The truck's mast is bolted to the chassis low down and steadied higher up by a stay on each side. This is the piece on the mast that the stay bolts to, one a side, 80 a year.

From the truck's centre plane, the mast rail's outer face is at 320 mm and the stay's inner face at 342. The stay is 12 mm thick, with a hole for an M20 bolt at x = 1,385, z = 1,000, and its top is at z = 1,070. The rail's face runs from x = 1,340 to 1,470, but a rib stands on it from 1,430 on.

The load pushes the joint fore and aft with 11 kN a side. The mast is set plumb in the truck with shims, and must then return to exactly that place after every removal. A 12 mm dowel is available for that, 12 mm deep in your part.

The gap is 22 mm, so the pad is 20 mm thick and leaves 2 mm for shims. That thickness also gives the M20 bolt a thread through the pad. It is laser-cut from S355, 70 x 110 mm with 10 mm corners, and welded to the rail. Its front edge stops 10 mm short of the rib, which leaves room for the weld.

The dowel's hole sits 40 mm above the bolt. It can't be made beforehand, because nobody knows where plumb will be. The pad is therefore welded on without it, and once the mast stands right, the hole is drilled and reamed through the stay, 14 mm deep for 12 mm of dowel.

Even if the bolt's friction were lost, the dowel would press on the pad with only 11 kN / (12 x 12) = 76 MPa.

CAD program (OpenSCAD, mm):

```openscad
/* Upper mast pad. Drawn for the near side, and turned half round about an upright axis for the far one.
x and z are the truck's; y = 0 is the face toward the stay, 340 from the truck's centre plane, and y grows toward the rail.
The dowel's hole is drawn as it ends up: it is drilled only once the mast stands in the truck. */

$fn = 96;

MAST_PAD_T = 20;
STAY_BOLT = [1385, 1000];
DOWEL = [12, 28];
DOWEL_IN = 12;
DOWEL_Z = 1040;
STAY_TOP = 1070;
eps = 0.01;


// A profile in x and z, grown from y = 0 toward +y.
module slab(thickness) {
    translate([0, thickness, 0])
        rotate([90, 0, 0])
            linear_extrude(height = thickness)
                children();
}

module rect(u0, u1, v0, v1, radius) {
    offset(r = radius)
        offset(delta = -radius)
            translate([u0, v0])
                square([u1 - u0, v1 - v0]);
}

// Blind hole along +y that ends in the drill's point.
module drilled(d, depth) {
    tip = d / 2 / tan(59);
    rotate([-90, 0, 0])
        rotate_extrude()
            polygon([[0, -eps], [d / 2, -eps], [d / 2, depth], [0, depth + tip]]);
}

module upper_mast_plate(thickness, bore) {
    x = STAY_BOLT[0];
    z = STAY_BOLT[1];
    difference() {
        slab(thickness)
            rect(x - 35, x + 35, z - 40, STAY_TOP, 10);
        translate([x, -eps, z])
            rotate([-90, 0, 0])
                cylinder(d = bore, h = thickness + 2 * eps);
    }
}


difference() {
    upper_mast_plate(MAST_PAD_T, 20);
    translate([STAY_BOLT[0], 0, DOWEL_Z])
        drilled(DOWEL[0], DOWEL_IN + 2);
}
```
